- Carries a robot's wheel on its driven axle and passes 20 N m. The wheel must come off without disturbing the axle.
- Datum: outer face of the outer bearing's inner ring, 27 mm across, which the part is clamped against.
- The axle's seat is 19.98 mm and ends at 23. Its key is 6 mm wide, runs from 2.5 to 20.5, and its top stands 12.5 from the axis.
- A lock nut with a 28 mm washer presses from outside.
- A shaft seal with a 30 mm lip lies between 2 and 9. The fixed housing ends at 9.
- The wheel seats at 18. Its first web is 3 thick with a 36 mm bore; the second starts at 21 and must be centred by its 35 mm bore. Four M6×16 bolts on a 55 circle pass 10 mm of web.
- Mud and water outside the seal. 240 a year.

Key, seal lip and bolt threads all load one small piece, so it is C45 steel, turned from both ends, broached, tapped and zinc plated.

The inner end is a neck of 30 mm, the seal's running diameter. It is turned 0.2 mm large and plunge ground to size after plating, to Ra 0.2 to 0.8 µm, because the lip would wear through zinc and turning marks can lead water past it. Bare steel rusts in mud and water, and the sealed bearing gives the lip no grease, so the neck is greased each time it is fitted. Its first 3 mm taper from 27, so that it enters the lip without cutting it; the lip's edge runs further out, at about 4.4. The end is as wide as the bearing's inner ring, because one of 28 would stand 0.5 mm out all round and could rub on the bearing's fixed seal. It can't be much smaller either: the keyway's corners leave 0.35 mm of wall at the very end, and 1.6 mm where the key begins. At 11 the neck widens to the flange, 2 mm clear of the fixed housing. The flange is 68 across and 7 thick, and the bolts fill 6 mm of its threads.

A pilot of 34.9 mm stands 6 mm out. It passes freely through the first web and centres only the second. Total length is 24, which is 1 mm past the axle's seat, so the nut clamps this part and not the axle.

At 20 N m the key pushes with 2,000 N, about 67 MPa on its side. The keyway runs right through, so a broach can cut it, and leaves 0.3 mm above the key.

The model, in CadQuery:

```python
"""Hub."""

import cadquery as cq

BEARING_BORE = 20
SEAL_BORE = 30
HUB_END, HUB_TAPER_L = 27, 3  # no wider than the bearing's inner ring, to clear the bearing's fixed seal
HUB_KEY = 6
HUB_KEY_TOP = 12.8
HUB_NECK_L, HUB_FLANGE, HUB_FLANGE_T, HUB_PILOT, HUB_PILOT_L, HUB_CIRCLE = 11, 68, 7, 35, 6, 55
RIM_PLAY = 0.1
HUB_L = HUB_NECK_L + HUB_FLANGE_T + HUB_PILOT_L


def outline(*points):
    """Half section of a round piece, as (radius, z)."""
    return cq.Workplane("XZ").polyline(points).close()


bore, neck, flange, pilot, c = BEARING_BORE / 2, SEAL_BORE / 2, HUB_FLANGE / 2, (HUB_PILOT - RIM_PLAY) / 2, 0.5
face = HUB_NECK_L + HUB_FLANGE_T
hub = outline(
    (bore + c, 0), (HUB_END / 2, 0), (neck, HUB_TAPER_L), (neck, HUB_NECK_L),
    (flange - c, HUB_NECK_L), (flange, HUB_NECK_L + c), (flange, face - c), (flange - c, face),
    (pilot, face), (pilot, HUB_L - c), (pilot - c, HUB_L), (bore + c, HUB_L), (bore, HUB_L - c), (bore, c),
).revolve(360, (0, 0, 0), (0, 1, 0))
hub = hub.cut(cq.Workplane("XY").box(HUB_KEY_TOP, HUB_KEY, HUB_L, centered=(False, True, False)))
hub = hub.cut(
    cq.Workplane("XY", origin=(0, 0, face))
    .polarArray(HUB_CIRCLE / 2, 45, 360, 4)
    .circle(6 / 2)  # M6
    .extrude(-HUB_FLANGE_T)
)

result = hub
```
